In a toy's battery bay, AA cells (up to 14.5 mm across, 49.2 to 50.5 mm long) lie side by side at 15.2 mm pitch, and this part joins the ends of two neighbours and presses on both, carrying up to 2 A. Measured from the bay's lengthwise middle and the top of its roof, the cell axes are 9.2 mm down, a 1.9 mm plastic stud stands up at 18 mm, and over each cell a slot 7.6 mm wide runs through the roof from 24 to 27.7 mm; the wall beyond the cells' ends stands at 28 mm; ribs 1.4 mm thick stand on the roof 15.2 mm to either side of the part's centre. Cells are pushed in from below, many times in the toy's life, and 500,000 parts are needed a year.

Two cells of different length must both be pressed, so each gets its own spring leg. Phosphor bronze strip of 0.25 mm conducts and springs in one piece, and at half a million a year it is stamped and bent in a progressive die, then nickel plated.

The flange lies flat on the roof with a 2 mm hole over the stud, whose end is melted down to hold it. A gap 8.2 mm wide between the legs starts 20.6 mm from the bay's middle, so a strip of flange bends along with each leg and the spring is longer than the leg alone. Each leg is 7 mm wide and passes its 7.6 mm slot with 0.3 mm a side.

With a cell in place the knee turns 96 degrees, and when free some 11 more, which leans the leg toward the cell. About 8 mm down, close to the cell's axis, a 70 degree bend makes a rounded crest that touches the cell. Below it the tip turns away, so that a cell coming from below slides past instead of catching an edge. With the bay empty the tip's edge stands 25.4 mm from the middle, just beyond the end of the longest cell at 25.25 mm. That holds for a cell in the middle: pushed up level but more than 0.15 mm to one side, the longest still meets an edge, so it should go in one end first, pressed against its leg, which brings the other end clear. With a 45 degree bend, a 2.5 mm tip and 12 degrees of free lean it would stand at 24.6 mm, and a cell pushed up level would catch the edge by 0.6 mm and could buckle the leg. The straight tip is only 1.8 mm long, so that behind the longest cell its edge stands at 27.7 mm, still clear of the wall. One degree more of free lean would bring the free edge back to 25.2 mm, so the die is set for no more than 11; the shortest cell then still pushes each leg back by about 1 mm. The model below is drawn with a cell in place, and does not show the free leg's lean.

The model, in build123d:

```python
"""Bridge contact."""

from build123d import *

CUT = Mode.SUBTRACT
CELL_PITCH = 15.2
STRIP, LEG_W, CONTACT_PEG, CONTACT_BACK, CONTACT_SPLIT, CONTACT_KNEE = 0.25, 7, 18, 15.6, 20.6, 24.9
CONTACT_BENDS, CONTACT_R, CONTACT_LEG, CONTACT_TIP = (96, 70), 0.9, 7.15, 1.8  # with a cell in place; free, the knee turns 11 degrees more


def box(x0, x1, y0, y1, z0, z1):
    return Solid.make_box(abs(x1 - x0), abs(y1 - y0), abs(z1 - z0), Plane((min(x0, x1), min(y0, y1), min(z0, z1))))


def rod(x, y, z0, z1, d):
    return Solid.make_cylinder(d / 2, abs(z1 - z0), Plane((x, y, min(z0, z1))))


cells = 2

down, back = CONTACT_BENDS
middle = CONTACT_R + STRIP / 2
with BuildPart() as part:
    with BuildSketch(Plane.YZ):
        with BuildLine():
            flange = Line((CONTACT_BACK, STRIP / 2), (CONTACT_KNEE, STRIP / 2))
            knee = JernArc(flange @ 1, flange % 1, middle, -down)
            leg = Line(knee @ 1, knee @ 1 + (knee % 1) * CONTACT_LEG)
            crest = JernArc(leg @ 1, leg % 1, middle, back)
            Line(crest @ 1, crest @ 1 + (crest % 1) * CONTACT_TIP)
        trace(line_width=STRIP)
    extrude(amount=((cells - 1) * CELL_PITCH + LEG_W) / 2, both=True)
    if cells == 2:
        add(box(LEG_W / 2 - CELL_PITCH / 2, CELL_PITCH / 2 - LEG_W / 2, CONTACT_SPLIT, 30, -20, 1), mode=CUT)
    add(rod(0, CONTACT_PEG, -1, 1, 2), mode=CUT)

result = part.part
```
